We need the base of a serving robot, 2,000 a year, for wet floors. Positions are from the midpoint between the drive wheels, y rearward; its underside lies 75 mm above the floor. Four posts stand on it with M8 screws at (±100, ±80). Two pivot blocks hang below at x ±120.5, with M8 screws at y 61 and 89 and 6 mm locating pins at y 47 and 103. The wheels, 165 mm across and 46 wide, turn at x ±190, 82.5 above the floor, and shift 4 mm fore and aft. Their shafts, in clamps 48 long, reach in to x ±130, where the motor leads come out. Behind the pivot blocks, two shoes that carry the tail casters swing up to 79 mm above the floor; they lie between x 89 and 162 on each side, and reach back to y 191. Casters swivel at (±108, −160); their 52 mm square plates with 6 mm corners enter from below. Caster mounts and bumper guides take M6 threads, as do the bumper's stop screws at (±30, −208). The battery strap takes M5 threads at (0, ±115). M4 threads hold the bumper switches' bracket at (±32, −132) and the motor driver at (±62, −188) and (±62, −144); M3 threads hold the power board at (±80, 135) and (±80, 201). The switches' wires pass a grommet in a 14 mm hole at (36, −113). A skirt, 463 mm inside and 246 from the middle at 45 degrees, has a flange that lies on the plate, with a 1.5 mm round in the corner under it. It is held to the front edge by M3 screws, and from above by M4 screws at (±193, ±125) and (0, ±219). The load is 740 N, 260 of it on the front casters at y −140.

Almost everything here is a hole or a cut-out in one plane, so I cut the plate from S235 by laser, with no tool to pay for. Over wet floors bare S235 would rust, so it is painted all over but for the threads and the locating pins' holes, which a coat would make too tight. It is 452 mm square with 190 mm corners, which keeps it inside the skirt all round. But the gap narrows to 0.6 mm, about 87 mm either side of the middle at the front. There a sharp top edge would meet the 1.5 mm round under the skirt's flange and hold the skirt up by 0.3 mm. So the plate's outer top edge has a 1 mm chamfer, milled before painting; the round needs 0.9 mm.

The thickness comes from the threads. 6 mm gives M6 six turns, and leaves 1.5 mm on each side of an M3 thread in the edge; only at the thread's mouth does the chamfer cut that to 0.5 mm above it. Strength follows easily. The narrowest section is the 164 mm between the shaft openings. At its rear end, 31 mm behind the middle, 260 N × 171 mm = 44 N m on 984 mm³ gives 45 MPa, even if nothing relieved the front casters' moment.

The wheel openings start at x 163, 4 mm from the tyre, and leave 7.5 mm ahead and behind, more than the wheel's shift. A caster plate measures 69 mm over its rounded corners, so it passes a 76 mm hole.

The model, in CadQuery:

```python
"""Chassis plate. Its underside is at z = 0; CHASSIS_Z, SKIRT_Z, SKIRT_REAR_Z and skirt_seats() count heights from the floor."""

import math
import cadquery as cq

SKIRT_Z = 84
SKIRT_FRONT_SCREW_X = 88


def corners(x, y, about=(0, 0)):
    return [(about[0] + i * x, about[1] + j * y) for j in HANDS for i in HANDS]


def pair(x, y):
    return [(-x, y), (x, y)]


HANDS = (-1, 1)
PITCH = {2: 0.4, 3: 0.5, 4: 0.7, 5: 0.8, 6: 1, 8: 1.25}
TAP_DRILL = {2: 1.6, 3: 2.5, 4: 3.3, 5: 4.2, 6: 5, 8: 6.8}
CLEAR = {2: 2.4, 3: 3.4, 4: 4.5, 5: 5.5, 6: 6.6, 8: 9}
CHASSIS_Z, CHASSIS_T, CHASSIS = 75, 6, (452, 452, 190)
RIM_CHAMFER = 1  # clears the round under the skirt's flange
FRONT_CASTERS = pair(108, -160)
CASTER_HOLE_D = 76
MOUNT_FEET = [(78, -195), (153, -147), (96, -114)]
MOUNT_SCREWS = [(hand * x, y) for hand in HANDS for x, y in MOUNT_FEET]
POSTS = corners(100, 80)
SKIRT = (234.5, 234.5, 154)
SKIRT_REAR_Z = 50
SKIRT_SCREWS, EDGE_THREAD = corners(193, 125) + [(0, -219), (0, 219)], 10
WHEEL_X = 190
SHAFT_END_X = 130
ROCKER_X = 148
ROCKER_T = 28
PIVOT_Y = 75
BUSH_FLANGE = (22, 1)
BLOCK_T = 25
BLOCK_X = ROCKER_X - ROCKER_T / 2 - BUSH_FLANGE[1] - BLOCK_T / 2
BLOCKS = pair(BLOCK_X, PIVOT_Y)
BLOCK_SCREWS = [(0, -14), (0, 14)]
BLOCK_DOWELS = [(0, -28), (0, 28)]
SHOE_NOTCH = (86, 167, 112)  # in the chassis: from x, to x, from y
CLAMP_L = 48
GUIDES = corners(182, 108)
STOP_SCREWS = pair(30, -208)
BRACKET_SCREWS = pair(32, -132)
BUMP_GROMMET, SMALL_GROMMET_D = (36, -113), 14
STRAP_SCREWS = [(0, -115), (0, 115)]
DRIVER_AT = (0, -166)
DRIVER_EARS = corners(62, 22)
POWER_AT = (0, 168)
POWER_HOLES = corners(80, 33)


def tapped(at, along, d, depth):
    """A blind tapped hole: the thread, three pitches of core hole, and the drill's point."""
    core, deep = TAP_DRILL[d] / 2, depth + 3 * PITCH[d]
    hole = (
        cq.Workplane("XZ")
        .polyline([(0, 0), (d / 2, 0), (d / 2, depth), (core, depth), (core, deep), (0, deep + 0.6 * core)])
        .close()
        .revolve(360, (0, 0), (0, 1))
    )
    return hole.val().moved(cq.Plane(at, normal=along).location)


def skirt_seats():
    """Where the skirt's two front screws meet the chassis' edge and the skirt's face, and the way out there."""
    centre = cq.Vector(CHASSIS[0] / 2 - CHASSIS[2], CHASSIS[2] - CHASSIS[1] / 2, CHASSIS_Z + CHASSIS_T / 2)
    # the skirt's front is a flat arc, 0.8 further out at the skirt's lower edge than at its top
    a, b, corner = SKIRT
    sin, cos = math.sin(math.pi / 8), math.cos(math.pi / 8)
    mean, spread = (a + b - 2 * corner * (cos - sin)) / (1 - cos + sin) / 2, (b - a) / (sin + cos - 1) / 2
    front = mean - spread
    flare = 0.8 * (SKIRT_Z - centre.z) / (SKIRT_Z - SKIRT_REAR_Z)
    face_y = front - b - math.sqrt((front + flare) ** 2 - SKIRT_FRONT_SCREW_X**2)
    face = cq.Vector(SKIRT_FRONT_SCREW_X, face_y, centre.z)
    out = (face - centre).normalized()
    return [[cq.Vector(hand * v.x, v.y, v.z) for v in (centre + out * CHASSIS[2], face, out)] for hand in HANDS]


def around(centres, pattern):
    return [(x + dx, y + dy) for x, y in centres for dx, dy in pattern]


width, length, corner_r = CHASSIS
plate = (
    cq.Workplane("XY")
    .box(width, length, CHASSIS_T, centered=(True, True, False))
    .edges("|Z")
    .fillet(corner_r)
    .faces(">Z")
    .edges()
    .chamfer(RIM_CHAMFER)
)

inner, outer, ahead = SHOE_NOTCH
for x, y, (w, l, r) in (
    (WHEEL_X + 23, 0, (100, 180, 8)),  # wheel
    (SHAFT_END_X + 2, 0, (100, CLAMP_L + 14, 12)),  # shaft clamp and motor lead
    ((inner + outer) / 2, ahead + 60, (outer - inner, 120, 5)),  # shoe
    (outer, ahead + 56, (80, 60, 5)),
):
    notches = (
        cq.Workplane("XY")
        .pushPoints(pair(x, y))
        .box(w, l, CHASSIS_T, centered=(True, True, False))
        .edges("|Z")
        .fillet(r)
    )
    plate = plate.cut(notches)

# Round holes: (diameter, centres)
for d, centres in (
    (6, MOUNT_SCREWS + GUIDES + STOP_SCREWS + around(BLOCKS, BLOCK_DOWELS)),
    (CLEAR[8], POSTS + around(BLOCKS, BLOCK_SCREWS)),
    (CASTER_HOLE_D, FRONT_CASTERS),
    (5, STRAP_SCREWS),
    (SMALL_GROMMET_D, [BUMP_GROMMET]),
    (4, SKIRT_SCREWS + BRACKET_SCREWS + around([DRIVER_AT], DRIVER_EARS)),
    (3, around([POWER_AT], POWER_HOLES)),
):
    plate = plate.cut(cq.Workplane("XY").pushPoints(centres).circle(d / 2).extrude(CHASSIS_T))

for edge, _, out in skirt_seats():
    plate = plate.cut(tapped(edge + out * 0.1 - cq.Vector(0, 0, CHASSIS_Z), out * -1, 3, EDGE_THREAD))

result = plate
```
